A hatch ram pushes on the side of a 10 mm aluminium hinge arm, and this part gives its pin a foothold there. The pin is a shoulder screw, 8 mm across and 20 long, with an M6 thread 11 mm long. The ram's eye is 20 mm wide, and its near face runs 12 mm off the arm's face.

The ram pushes or pulls with 600 N, square to the pin. The arm is 32 mm wide at this point, and the joint turns through the whole opening of the hatch. It sits under a roof, where it is damp at times. Yearly need: 60.

The eye's position sets the length at 12 mm, which also takes the screw's full 11 mm of thread. What remains is to choose a diameter and a way to hold on to the arm.

It is a plain turned ring of 6061, tapped M6 right through and welded round its foot to the aluminium arm. The ram pulls at the middle of its eye, 22 mm from the arm, so the foot sees 600 x 22 = 13,200 N mm. At 18 mm outside, with the 6 mm thread taken out, the section modulus is 565 mm³ and the stress 23 MPa. That is low enough for aluminium softened by welding.

The same 18 mm gives the ram's eye a broad face to run against, and leaves 7 mm of the arm on each side for the weld. It needs no coating.

The part in build123d (millimetres):

```python
"""Pin boss."""

import math
from build123d import *

NECK_THICK = 10
BOSS_LENGTH = 12
SHIM_THICK = {8: 1, 20: 1.5}


def outline(points, radius=0.0):
    """A face with rounded corners; a point's third number is a radius of its own."""
    corners, edges, ends = [Vector(*p[:2]) for p in points], [], []
    for k, (p, here) in enumerate(zip(points, corners)):
        a, b = ((corners[m % len(corners)] - here).normalized() for m in (k - 1, k + 1))
        r, half = p[2] if len(p) > 2 else radius, math.radians(a.get_angle(b)) / 2
        ends.append((here + a * r / math.tan(half), here + b * r / math.tan(half)))
        if r:
            edges.append(Edge.make_three_point_arc(ends[-1][0], here + (a + b).normalized() * (r / math.sin(half) - r), ends[-1][1]))
    face = Face(Wire(edges + [Edge.make_line(ends[k - 1][1], ends[k][0]) for k in range(len(ends))]))
    return face if face.normal_at().Z > 0 else -face


def turn(profile, mode=Mode.ADD):
    """Revolves a profile of (radius, z) about Z."""
    revolve(Plane.XZ * outline(profile), Axis.Z, mode=mode)


def sleeve(inside, outside, z0, z1, edge=0.0):
    """The profile of a ring by its diameters; its edges are broken by `edge`, or left sharp at 0, as here."""
    a, b = inside / 2, outside / 2
    if not edge:
        return [(a, z0), (b, z0), (b, z1), (a, z1)]
    return [(a, z0 + edge), (a + edge, z0), (b - edge, z0), (b, z0 + edge), (b, z1 - edge), (b - edge, z1), (a + edge, z1), (a, z1 - edge)]


FOOT_LENGTH = SHIM_THICK[8] + NECK_THICK + BOSS_LENGTH  # of another boss, at the ram's other end; it brings both of the ram's eyes into one plane
FOOT_BOSS, PIN_BOSS = (sleeve(6, 18, 0, length) for length in (FOOT_LENGTH, BOSS_LENGTH))
profile = PIN_BOSS

with BuildPart() as piece:
    turn(profile)

result = piece.part
```
